Under the curved belly of a camera drone hangs a flat plate that carries the gimbal. This part joins the two. Take the plate's top face as z = 0, the centreline as x = 0 and y rearward. The belly offers three M3 threads in small flat pads facing down: one at (0, -52, 5.6) and two at (±42.5, -13, 9.5). The plate has holes for 2.9 mm screws, put in from below, at (±15, -13), and a clearance hole under the front thread. Between the pads the belly's skin is about 7.5 mm above the plate at y = -13. A hard landing pulls down with 10 N in all, and the part must not add wobble to the picture. It works outdoors from 0 to 40 °C. Plan on 4,000 a year.

Three pads at two heights over a flat plate call for a shaped piece, and 4,000 a year pays for a simple mould. I choose PA6-GF30 for stiffness and for the screws that cut their own thread in it.

The body is a strip 13 mm wide and 3 mm thick. It lies flat on the plate in the middle and steps up on each side to meet the side pads. A tapered tongue runs forward to the third pad, where a block makes up the 5.6 mm height; two pockets keep that block from being one thick lump.

If the side wings took everything, each would carry 5 N over the 27.5 mm from plate screw to pad. That is 138 N mm at the pad, where the 3.4 mm screw hole leaves a section modulus of about 14 mm³, or 10 MPa. The front screw passes through the plate and tongue and ties both to the belly.

Two 6 mm bosses give the plate screws 6.8 mm of depth and still stop below the skin. The mould parts along the underside and needs no slides. The front block's upright corners are rounded to 2 mm for this: left square, the two front ones would overhang the tongue's rounded corners by 0.3 mm and catch in the mould.

The part in CadQuery (millimetres):

```python
"""Gimbal bracket. The plate's top face is at z = 134 here; x and y are as in the brief."""

import math
import cadquery as cq

DRAFT = 1
BRACKET_Y, BRACKET_WIDTH, BRACKET_THICK = -13, 13, 3
BRACKET_WING = [(22, 134), (30, 135), (38, 140.5), (47, 140.5), (53, 149)]  # its underside
BRACKET_FRONT, BRACKET_SIDE = (0, -52, 139.6), (42.5, BRACKET_Y, 143.5)  # pads on the belly
PLATE_SCREW = (15, BRACKET_Y)


def both(*points):
    """Points and their twins on the other side."""
    return [(side * x, *rest) for x, *rest in points for side in (1, -1)]


def closed(half):
    """A whole outline from its left half."""
    return [*half, *[(-x, y) for x, y in reversed(half) if x]]


def grown(size, length):
    """A width after it has grown with the draft over a length."""
    return size + 2 * length * math.tan(math.radians(DRAFT))


def slab(x, y, z, width, length, height):
    """A rib or window that is width by length at z and grows toward z + height."""
    return (
        cq.Workplane("XY", origin=(x, y, z))
        .rect(width, length)
        .workplane(offset=height)
        .rect(grown(width, height), grown(length, height))
        .loft(ruled=True)
    )


BELLY_PADS = [BRACKET_FRONT, *both(BRACKET_SIDE)]

(x0, bottom), tip = BRACKET_WING[0], BRACKET_WING[-1][0]

under = [*[(-x, z) for x, z in BRACKET_WING[::-1]], *BRACKET_WING]
wing = (
    cq.Workplane("XZ")
    .polyline([*under, *[(x, z + BRACKET_THICK) for x, z in under[::-1]]])
    .close()
    .extrude(70, both=True)
)

tongue = closed([(8, BRACKET_FRONT[1] - 6), (8, BRACKET_Y - 20), (x0 - 3, BRACKET_Y - 4)])
plan = (
    cq.Sketch()
    .push([(0, BRACKET_Y)])
    .rect(2 * tip - 0.2, BRACKET_WIDTH)
    .reset()
    .polygon([*tongue, tongue[0]])
    .clean()
    .reset()
    .vertices()
    .fillet(2)
)
bracket = wing.intersect(
    cq.Workplane("XY", origin=(0, 0, bottom - 1)).placeSketch(plan).extrude(22, taper=DRAFT)
)

# square corners would overhang the tongue's round ones
pad_height = BRACKET_FRONT[2] - bottom - 1
pad = (
    cq.Sketch()
    .rect(grown(15, pad_height), grown(11, pad_height))
    .vertices()
    .fillet(grown(4, pad_height) / 2)
)
bracket = bracket.union(
    cq.Workplane("XY", origin=(*BRACKET_FRONT[:2], bottom + 1))
    .placeSketch(pad)
    .extrude(pad_height, taper=DRAFT)
)
for x in (-4.6, 4.6):
    bracket = bracket.cut(slab(x, BRACKET_FRONT[1], bottom + 2, 2, 7, 5))

bosses = (
    cq.Workplane("XY", origin=(0, 0, bottom + 6.8 - 4.5))
    .pushPoints(both(PLATE_SCREW))
    .circle(grown(6, 4.5) / 2)
    .extrude(4.5, taper=DRAFT)
)
pad_holes = (
    cq.Workplane("XY", origin=(0, 0, bottom - 1))
    .pushPoints([p[:2] for p in BELLY_PADS])
    .circle(3.4 / 2)
    .extrude(22)
)
screw_holes = (
    cq.Workplane("XY", origin=(0, 0, bottom - 1))
    .pushPoints(both(PLATE_SCREW))
    .circle(2.4 / 2)
    .extrude(22)
)

result = bracket.union(bosses).cut(pad_holes).cut(screw_holes)
```
